Inside a 2 g RC servo, the back of a 6 mm angle sensor faces a populated circuit board 2.8 mm away, and parts or solder on the board must never short against it at up to 5 V. Measured from the sensor's axis, the back has a flat edge at x -2.6, three 0.35 mm legs at x 2.45 (y -1, 0 and 1), and two supporting posts whose rounded noses press on it from y ±2.4 outward at x 0; nothing may lie under those posts, since they set the sensor's height. The barrier is fitted by hand before the legs are soldered, and 200,000 are needed a year.

At 5 V any sound film insulates, so handling and fit decide the part. Polyester tape with its own adhesive needs no glue step, and it is kiss-cut on a steel-rule die so that pieces peel off a liner.

The patch is 4 mm square. Centred on y 0, it stays 0.4 mm short of each post, which can then bear on the bare back. Placed at x -0.3, it ends 0.3 mm inside the flat edge and more than 0.5 mm from the legs, clear of their solder. That leaves some room for placing by hand.

The patch covers only about 55% of the back. It leaves bare up to 1 mm at each post's side and 1.3 mm at the legs' side, where nothing but air insulates. The board's designer is therefore asked to keep all parts, solder and trimmed wire ends under this bare rim, and under the patch's outer 0.5 mm, which a shift in placing may uncover, to 2 mm high at most, which leaves 0.8 mm of air; the sensor's own legs are the only exception.

The corners are rounded to 1 mm, because sharp corners lift first. A thickness of 0.1 mm takes almost nothing from the 2.8 mm gap over the board.

CAD program (FreeCAD, mm):

```python
"""Insulating film. Self-adhesive patch between the back of the potentiometer (the angle sensor) and the board.
The origin is the patch's centre, at x -0.3 from the sensor's axis; the upper face sticks to the sensor.
Asked of the board: at most 2 mm of height under the sensor's bare rim and under the patch's outer 0.5 mm."""

import FreeCAD as App
import Part
from FreeCAD import Vector

FILM_L = 4.0
FILM_W = 4.0
FILM_R = 1.0
FILM_T = 0.1

film = Part.makeBox(FILM_L, FILM_W, FILM_T, Vector(-FILM_L / 2, -FILM_W / 2, 0))
corners = [e for e in film.Edges if e.BoundBox.ZLength > FILM_T / 2]
film = film.makeFillet(FILM_R, corners)

result = film
Part.show(result)
```
